This upright wall closes the inner end of an electrical bay in a floor tug's welded steel body and carries a 0.85 kg motor driver. Measured from the middle of its lower edge, the side walls stand at ±196 mm, an 8 mm floor plate butts against the lowest 8 mm, and the cover sheet's underside is 142 mm up; the driver, 218 mm wide and 116 mm high, has M4 threads at ±100 mm, 29 and 119 mm up. Cables in 30 mm grommets pass at ±172 mm, 115 mm up, and looms with 26 mm plugs at ±135 mm, 95 mm up, while hinge nuts hang 2 mm below the cover between 118 and 152 mm on each side; 400 walls are needed a year, for dry indoor use.

The wall joins a welded steel body and carries less than 1 kg, so 3 mm S235 is ample and welds to its neighbours. All its features are outlines in one plane: the laser cuts them in one pass, with no bend and no tool. It fills the section, 392 by 142 mm.

The loom holes are 40 mm, because their grommet leaves 34 mm and the plug needs 26. They end 7 mm from the 30 mm cable holes, and their grommets' rims stay 3 mm clear of the driver. Four 4.5 mm holes take the driver's screws from the other side. Two notches in the top edge, 40 mm wide and 5 mm deep, clear the hinge nuts, so the cover can lie on the edge between them. The wall is powder coated with the body.

CAD program (build123d, mm):

```python
"""End bulkhead, drawn flat: x runs across the tug and y up from the ground, so the wall's lower edge is at y = 100."""

from build123d import *

HALF_W = 200
WALL_T = 4
SHEET_T = 3
INNER = HALF_W - WALL_T
NOSE_Z = 245
BAY_FLOOR_Z = 100
GROMMET_HOLE, LOOP_HOLE = 30, 40  # the larger one passes the looms' plugs
TRUNK_Y = 172
TRUNK_END_Z = 215
LOOP_Y, LOOP_Z = 135, 195  # cable ways from the drive units
HINGE_Y = 135
HINGE_SIZE = 40
DRIVER_Z = 174
DRIVER_PITCH = (200, 90)
CLEAR = {3: 3.4, 4: 4.5, 5: 5.5, 6: 6.6, 8: 9}  # ISO 273 clearance holes


def grid(dx, dy, x=0, y=0):
    return [(x + i * dx / 2, y + j * dy / 2) for i in (-1, 1) for j in (-1, 1)]


def along_x(pitch, x, y):
    return [(x - pitch / 2, y), (x + pitch / 2, y)]


with BuildPart() as bulkhead:
    with BuildSketch():
        with Locations((0, BAY_FLOOR_Z)):
            Rectangle(2 * INNER, NOSE_Z - SHEET_T - BAY_FLOOR_Z, align=(Align.CENTER, Align.MIN))
        with Locations(*along_x(2 * TRUNK_Y, 0, TRUNK_END_Z)):
            Circle(GROMMET_HOLE / 2, mode=Mode.SUBTRACT)
        with Locations(*along_x(2 * LOOP_Y, 0, LOOP_Z)):
            Circle(LOOP_HOLE / 2, mode=Mode.SUBTRACT)
        with Locations(*grid(*DRIVER_PITCH, 0, DRIVER_Z)):
            Circle(CLEAR[4] / 2, mode=Mode.SUBTRACT)
        with Locations(*along_x(2 * HINGE_Y, 0, NOSE_Z - SHEET_T)):  # room for the hinges' nuts
            RectangleRounded(HINGE_SIZE, 10, 2, mode=Mode.SUBTRACT)
    extrude(amount=SHEET_T)

result = bulkhead.part
```
